Datum: middle of the stator, front positive.

- Job: hold a torque motor's stator, carry away its heat and join two end castings; 300 a year.
- Stator: 295 mm outside, from −50 to +50; potted ends 287 across. A 5 × 30 pin on its outer edge, at 45°, clocks the leads.
- Rear casting: face at −59, spigot 306.85 across and 2.5 high.
- Front casting: face at +22, bore 307, open to +52.
- Both castings are 332 outside.
- Screws on a 318 circle: six M5 pass through at 40, 80, 160, 200, 280 and 320°; nine M5 from the rear end here, every 40° from 20°.
- One 5 mm dowel clocks each casting: rear at 0°, front at 20°.
- Load: 350 N m; about 310 W of heat; housing up to about 107 °C.

Heat and torque both ask for close contact over the stator's full length, so the stator is shrunk in. Aluminium 6061-T6 conducts well and opens far enough: at 150 °C the bore grows about 0.88 mm, against a fit 0.4 mm tight. Cold hoop stress is about 0.4 / 295 × 69,000 = 94 MPa.

The ring is sawn from thick tube and milled. Stator seat and front register are finished in one setting, which keeps them concentric. A shoulder 289 across stops the stator at −50 and lets the potted end pass.

In front, a sleeve carries the seat on to +50 inside the front casting. Only its first 8 mm is a register; the rest is relieved. The shrink fit widens the ring, so the rear and front registers are cut 0.1 and 0.25 mm smaller in diameter. The pin's hole is 5.1 mm, since the pin only clocks the leads.

CAD program (CadQuery, mm):

```python
"""Stator housing."""

import math
import cadquery as cq

PITCH = {2.5: 0.45, 3: 0.5, 4: 0.7, 5: 0.8, 6: 1, 8: 1.25, 10: 1.5, 12: 1.75}
TAP_DRILL = {3: 2.5, 4: 3.3, 5: 4.2, 6: 5, 8: 6.8, 10: 8.5, 12: 10.2}
CLEAR = {2.5: 2.9, 3: 3.4, 4: 4.5, 5: 5.5, 6: 6.6, 8: 9, 10: 11}
REAM = 0.2
EDGE = 0.5  # lead-in chamfers and broken edges
WIDE_SLIP = 0.15
DOWEL_PRESS = 0.02  # the hole that keeps a dowel is reamed so much under size
DRUM_R = 166
RIM_R = 159  # circle of the M5 rim screws
REAR_SCREWS = [20, 60, 100, 140, 180, 220, 260, 300, 340]  # degrees from +x, which is the top, toward +y
TIE_SCREWS = [40, 80, 160, 200, 280, 320]
REAR_SEAM, FRONT_SEAM = -59, 22
REGISTER_R = 153.5
REGISTER_DEPTH = 3
REGISTER_L = 8
SLEEVE_RELIEF = 0.5
SHOULDER_R = 144.5
RIM_THREAD = 12
DOWEL_D = 5
DOWEL_DEPTH = 7
REAR_DOWEL_ANGLE, FRONT_DOWEL_ANGLE = 0, 20
STATOR_R = 147.5
STACK_END = 50
SHRINK = 0.4
REAR_GROWTH, FRONT_GROWTH = 0.1, 0.25  # the fit widens the housing's registers, which are cut so much smaller in diameter
STATOR_PIN_L, STATOR_PIN_HOLE, STATOR_PIN_ANGLE = 30, 5.1, 45  # clocks the leads to their hole


def polar(r, angle):
    return r * math.cos(math.radians(angle)), r * math.sin(math.radians(angle))


def chamfered(corners):
    """Corners (r, z), or (r, z, chamfer), as a plain list of points."""
    points = []
    for k, (r, z, *size) in enumerate(corners):
        for other in (corners[k - 1], corners[(k + 1) % len(corners)]) if size else ():
            share = size[0] / math.dist((r, z), other[:2])
            points.append((r + (other[0] - r) * share, z + (other[1] - z) * share))
        if not size:
            points.append((r, z))
    return points


def holes(body, places, d, start, end):
    """Holes along z, between two levels."""
    tools = cq.Workplane("XY", origin=(0, 0, start)).pushPoints(places).circle(d / 2).extrude(end - start)
    return body.cut(tools)


def drill_depth(size, thread):
    return thread + 3 * PITCH[size]


def tapped(body, places, size, face, thread):
    """Blind tapped holes from a face; a negative thread runs toward -z."""
    body = holes(body, places, size, face, face + thread)
    return holes(body, places, TAP_DRILL[size], face, face + math.copysign(drill_depth(size, abs(thread)), thread))


def reamed(body, places, d, face, depth):
    """Blind dowel holes; the drill runs on a little further than the reamer."""
    body = holes(body, places, d, face, face + depth)
    return holes(body, places, round(d) - REAM, face, face + depth + math.copysign(1, depth))


def rim(angles):
    return [polar(RIM_R, a) for a in angles]


SPIGOT_R = REGISTER_R - WIDE_SLIP / 2
REAR_REGISTER_R, FRONT_SPIGOT_R = REGISTER_R - REAR_GROWTH / 2, SPIGOT_R - FRONT_GROWTH / 2
STATOR_SEAT_R, STATOR_PIN_FLOOR = STATOR_R - SHRINK / 2, STACK_END - STATOR_PIN_L - 1
SLEEVE_R = REGISTER_R - SLEEVE_RELIEF
REGISTER_FLOOR = REAR_SEAM + REGISTER_DEPTH
STATOR_PIN = [polar(STATOR_R, STATOR_PIN_ANGLE)]
REAR_DOWEL, FRONT_DOWEL = rim([REAR_DOWEL_ANGLE]), rim([FRONT_DOWEL_ANGLE])

profile = chamfered([
    (SHOULDER_R, REGISTER_FLOOR), (REAR_REGISTER_R, REGISTER_FLOOR), (REAR_REGISTER_R, REAR_SEAM, EDGE), (DRUM_R, REAR_SEAM),
    (DRUM_R, FRONT_SEAM, EDGE), (FRONT_SPIGOT_R, FRONT_SEAM), (FRONT_SPIGOT_R, FRONT_SEAM + REGISTER_L), (SLEEVE_R, FRONT_SEAM + REGISTER_L),
    (SLEEVE_R, STACK_END, EDGE), (STATOR_SEAT_R, STACK_END, 2 * EDGE), (STATOR_SEAT_R, -STACK_END), (SHOULDER_R, -STACK_END)])

housing = cq.Workplane("XZ").polyline(profile).close().revolve(360, (0, 0, 0), (0, 1, 0))
housing = holes(housing, rim(TIE_SCREWS), CLEAR[5], REAR_SEAM, FRONT_SEAM)
housing = tapped(housing, rim(REAR_SCREWS), 5, REAR_SEAM, RIM_THREAD)
housing = reamed(housing, REAR_DOWEL, DOWEL_D - DOWEL_PRESS, REAR_SEAM, DOWEL_DEPTH)
housing = reamed(housing, FRONT_DOWEL, DOWEL_D - DOWEL_PRESS, FRONT_SEAM, -DOWEL_DEPTH)
housing = holes(housing, STATOR_PIN, STATOR_PIN_HOLE, STATOR_PIN_FLOOR, STACK_END)

result = housing
```
